We need the anticlockwise propeller of a racing quadcopter, 127 mm across by class rule. It sits on a 12 mm flat seat, on an M5 stud that stands 13.5 mm above it, under a flanged lock nut 6 mm high. The next rotor's axis is 131.1 mm away, with a propeller of the same size at the same height. It must give 13 N at 26,000 rpm from 0.156 N m and still pull at 33 m/s; at worst it gives 15 N, and it reaches 28,000 rpm in fast flight. Propellers hit gates and grass, and are replaced often and cheaply. New craft take 6,000 a year, and spares come on top.

A cheap wear part with twisted blades, in these numbers, is a moulding. I choose polycarbonate because it bends in a strike where a stiffer, glass-filled plastic would snap.

Three blades share the thrust. The pitch is 99 mm at three quarters of the radius, so at 26,000 rpm it advances 43 m/s, enough above 33. The diameter stays at exactly 127 mm, because only 4.1 mm separates the tips.

The blade thickens from about 1 mm at the tip to 5 mm at the hub, where the pull is greatest; the stress at 28,000 rpm is to be proved by overspeeding. The hub is 7.5 mm high, so the nut ends level with the stud. Its bore fits at 5.03 mm on a short land at the foot and widens to 5.15 mm for draft. Three pockets cored from below, between the blades, thin the hub to limit sink marks. The hub is widest, at 13.5 mm, 4 mm above the foot, and tapers by 1° a side from there both up and down. If it narrowed all the way from foot to top, it would hold the lower half of the mould under the blades by up to 0.07 mm a side. The foot is still 13.36 mm across and covers the seat.

The model, in build123d:

```python
"""Propeller CCW."""

import functools
import math
from build123d import *

UP = (Align.CENTER, Align.CENTER, Align.MIN)
PROP_D = 127
HUB_D, HUB_H, HUB_BORE, HUB_DRAFT, HUB_EDGE = 13.5, 7.5, (5.03, 5.15), 1, 0.3
HUB_WIDEST = 4  # above the foot; the hub tapers from here both ways, to leave both halves of the mould
HUB_LAND = 0.8  # the foot of the bore is the gate, and is drilled and reamed out
HUB_POCKET, HUB_POCKET_R, HUB_POCKET_H = 1.8, 4.6, 5  # cored from below, between the blades
BLADES, CAMBER, BLADE_EDGE = 3, 0.05, 0.65
BLADE = [  # radius, leading edge y, trailing edge y, leading edge z, trailing edge z, thickness, thickness of the edges
    (5.6, 3.9, -4.4, 4.7, 2.8, 5, 2.6), (6.3, 4.6, -5, 4.9, 2.7, 5, 2.4), (7.1, 4.9, -5.4, 5.4, 2.4, 4.5, 1.8), (8.5, 5.3, -5.9, 6.2, 2, 3.9, 1.3),
    (11, 5.9, -6.7, 7.1, 1.5, 3.2, 0.9), (15, 6.3, -8, 8.2, 0.9, 2.4, 0.7),
    *((*row, BLADE_EDGE) for row in [
        (21, 6.2, -9.4, 8.8, 0.8, 1.8), (29, 5.7, -10, 8.6, 1.4, 1.5), (38, 4.8, -10, 8.1, 2.4, 1.3), (46, 3.6, -9.2, 7.5, 3.2, 1.3), (53, 2.3, -8, 7, 3.8, 1.2),
        (58, 1.1, -6.8, 6.4, 4, 1.1), (61, 0, -6.4, 5.8, 3.7, 1.1), (62.7, -1.8, -7, 5.2, 3.3, 1), (PROP_D / 2, -4.6, -7.6, 4.2, 3, 1)])]
ROOT_FLAT, TIP_FLAT = 0.9, 8  # the sections lie on cylinders, and flatten out over these lengths at the two ends


def section(points):
    """Half a section (radius, z), to be revolved."""
    with BuildSketch(Plane.XZ) as half:
        Polygon(*points, align=None)
    return half.sketch


BLADE_ROWS = [BLADE[0], *(tuple(a + (b - a) * t for a, b in zip(p, q)) for p, q in zip(BLADE, BLADE[1:]) for t in (0.25, 0.75)), BLADE[-1]]  # eased, for a fair loft


def camber_line(row, hand, lift=0):
    """Points from the trailing to the leading edge; lift 1 gives the upper face, -1 the lower."""
    r, lead_y, trail_y, lead_z, trail_z, thick, edge = row
    wrap, points = min(1, (r - BLADE[0][0]) / ROOT_FLAT, (PROP_D / 2 - r) / TIP_FLAT), []
    for t in (0, 0.2, 0.4, 0.6, 0.8, 1):
        belly = 4 * t * (1 - t)
        swell = edge + (thick - edge) * belly * (0.7 + 0.6 * t)
        y, z = trail_y + (lead_y - trail_y) * t, trail_z + (lead_z - trail_z) * t + CAMBER * (lead_y - trail_y) * belly
        points.append(Vector(math.sqrt(r ** 2 - wrap * y ** 2 - (1 - wrap) * trail_y ** 2), hand * y, z + lift * swell / 2))
    return points


def chord_spline(points):
    return Edge.make_spline(points, parameters=list(range(len(points))))


@functools.cache
def blade(hand):
    wires = []
    for row in BLADE_ROWS:
        upper, lower = camber_line(row, hand, 1), camber_line(row, hand, -1)[::-1]
        wires.append(Wire([chord_spline(upper), Edge.make_line(upper[-1], lower[0]), chord_spline(lower), Edge.make_line(lower[-1], upper[0])]))
    return Solid.make_loft(wires)


def drafted(d, height):
    with BuildPart() as cone:
        Cone(d / 2, d / 2 - height * math.tan(math.radians(HUB_DRAFT)), height, align=UP)
    return cone.part


def hub():
    with BuildPart() as boss:
        add(Pos(0, 0, HUB_WIDEST) * drafted(HUB_D, HUB_H - HUB_WIDEST))
        add(Pos(0, 0, HUB_WIDEST) * Rot(X=180) * drafted(HUB_D, HUB_WIDEST))
        fillet(boss.edges().group_by(Axis.Z)[-1], HUB_EDGE)
    return boss.part


def hub_bore():
    fit, mouth = (d / 2 for d in HUB_BORE)  # M5 propeller stud
    with BuildPart() as bore:
        revolve(section([(0, 0), (fit, 0), (fit, HUB_LAND), (mouth, HUB_H), (0, HUB_H)]), Axis.Z)
    return bore.part


hand = 1

with BuildPart() as prop:
    add(hub())
    with PolarLocations(0, BLADES):
        add(blade(hand))
    add(hub_bore(), mode=Mode.SUBTRACT)
    with PolarLocations(HUB_POCKET_R, BLADES, 180 / BLADES):
        add(drafted(HUB_POCKET, HUB_POCKET_H), mode=Mode.SUBTRACT)

result = prop.part
```
